We need the piece that joins a slotted guide tube to the neck of a vacuum valve, in line with the push rod. The neck's end is 70 mm square with four M6 threads on a 55 mm square, 15 mm deep; the tube has an external M62 x 1.5 thread 12 mm long and must be held at one set angle, and a 20 mm bronze bush on the rod's axis needs 12 mm of support next to the neck. A hand may push sideways with 200 N at 234 mm from the neck, and a leak tester must be able to get helium to the shaft seals behind the joint.

The block continues the neck's 70 mm square, with 6 mm corners, and is milled from 6061-T6 and anodised, since it stays outside the vacuum.

It is 25 mm thick: 12 mm for the bush's hole and 13 mm for the threaded recess, 1 mm more than the tube's thread. Between the M62 thread and the flat sides 4 mm of metal remains.

Four 6.6 mm holes take M6 x 35 screws, which reach 10 mm into the neck. The side push makes 200 x 0.234 = 47 Nm. Tipping about one edge, the two far screws, 62.5 mm away, take about 375 N each, which is little for M6.

An M3 set screw from one side bears on the tube's thread and keeps its angle. On the neck side a groove 4 mm wide and 0.8 mm deep runs from the centre to the edge, so that helium reaches the seals.

The part in CadQuery (millimetres):

```python
"""Block."""

import cadquery as cq

SQUARE = 70
SQUARE_ROUND = 6
CAP_SCREW_PITCH = 55
CAP_SCREW_HOLE = 6.6
BLOCK_T, BLOCK_RECESS, SET_SCREW_Z, SNIFF_W, SNIFF_DEEP = 25, 13, 20.5, 4, 0.8
BUSH_D = 20
TUBE_THREAD = 62

block = (
    cq.Workplane("XY")
    .rect(SQUARE, SQUARE)
    .extrude(BLOCK_T)
    .edges("|Z")
    .fillet(SQUARE_ROUND)
    .faces(">Z")
    .workplane(origin=(0, 0, BLOCK_T))
    .rarray(CAP_SCREW_PITCH, CAP_SCREW_PITCH, 2, 2)
    .hole(CAP_SCREW_HOLE)
    .faces(">Z")
    .workplane(origin=(0, 0, BLOCK_T))
    .cboreHole(BUSH_D, TUBE_THREAD, BLOCK_RECESS)
)

# groove for leak testing
groove = cq.Workplane("XY", origin=(0, -SQUARE / 2, 0)).box(
    SNIFF_W, SQUARE, SNIFF_DEEP, centered=(True, True, False)
)
set_screw = cq.Workplane("YZ", origin=(-SQUARE / 2, 0, SET_SCREW_Z)).circle(1.5).extrude(10)

result = block.cut(groove).cut(set_screw)
```
